A cassette deck turns each tape hub through a small sliding driver, and that driver is your part. Two go in every deck: 20,000 a year.

Datum is its underside at rest, up positive. It slides on a plastic hexagon, 4.6 mm across flats at -4 mm and narrowing upward by 0.5 degrees a side. A shoulder at -4 mm stops it below; a 7.4 mm round cap at +5 mm stops it above. A light spring, 7.2 mm outside and 6.7 mm inside, pushes on its underside with 0.1 to 0.3 N.

The cassette's six-tooth hub (IEC 60094-7) comes down over the cap. If a tooth lands on the driver, it must give way by the full 4 mm, then rise into the gap as the reel turns. Drive torque is up to 10 N mm, in both directions. It runs dry.

The spring has only 0.1 to 0.3 N, so the claw must be light and slide without sticking. I mould it in PA6, which runs dry on the plastic hexagon.

The body is 7.5 mm across, enough to cover the spring's end and close to the cap's diameter, so the hub passes from one to the other. It is 5 mm high and fills the space under the cap.

Its hexagonal bore is 4.8 mm across flats and tapers with the post. That leaves 0.2 mm free when the claw is down and slightly more at rest, and it helps the part off its core.

Three ribs, 1.4 mm wide, reach out to 4.9 mm from the axis and enter every second gap of the six-tooth hub. Even if one rib took all 10 N mm, it would carry only about 2.6 N. The top millimetre of each rib narrows at 28 degrees a side to an edge about 0.2 mm wide, so that a tooth slides off it instead of resting there.

The part in FreeCAD (millimetres):

```python
"""Reel claw."""

import math

import FreeCAD as App
import Part
from FreeCAD import Vector

POST_FLATS = 4.6
CLAW_H = 5
CLAW_D = 7.5

ORIGIN = Vector(0, 0, 0)
Z_AXIS = Vector(0, 0, 1)


def tapered_block(length, width, height, taper):
    """Block centred on the Z axis, its four sides leaning in by taper degrees."""
    x = length / 2
    y = width / 2
    inset = height * math.tan(math.radians(taper))
    # a wedge narrows along Y, so stand it up
    block = Part.makeWedge(
        -x, 0, -y, -y + inset, -x + inset,
        x, height, y, y - inset, x - inset,
    )
    return block.rotated(ORIGIN, Vector(1, 0, 0), 90)


# the cone's seam is turned to lie inside the first claw
body = Part.makeCone(CLAW_D / 2, CLAW_D / 2 - 0.05, CLAW_H)
body = body.rotated(ORIGIN, Z_AXIS, 30)

claw = tapered_block(2, 1.4, CLAW_H - 1, 0.6).translated(Vector(3.9, 0, 0))
tip = tapered_block(1.9, 1.3, 1, 28).translated(Vector(3.9, 0, CLAW_H - 1))
angles = (30, 150, 270)
claws = [claw.rotated(ORIGIN, Z_AXIS, a) for a in angles]
tips = [tip.rotated(ORIGIN, Z_AXIS, a) for a in angles]

# hexagon: one block per pair of flats
flats = tapered_block(POST_FLATS + 0.2, 10, CLAW_H, 0.5)
post = flats.rotated(ORIGIN, Z_AXIS, 30)
post = post.common(flats.rotated(ORIGIN, Z_AXIS, 90))
post = post.common(flats.rotated(ORIGIN, Z_AXIS, 150))

result = body.multiFuse(claws + tips).cut(post).removeSplitter()
Part.show(result)
```
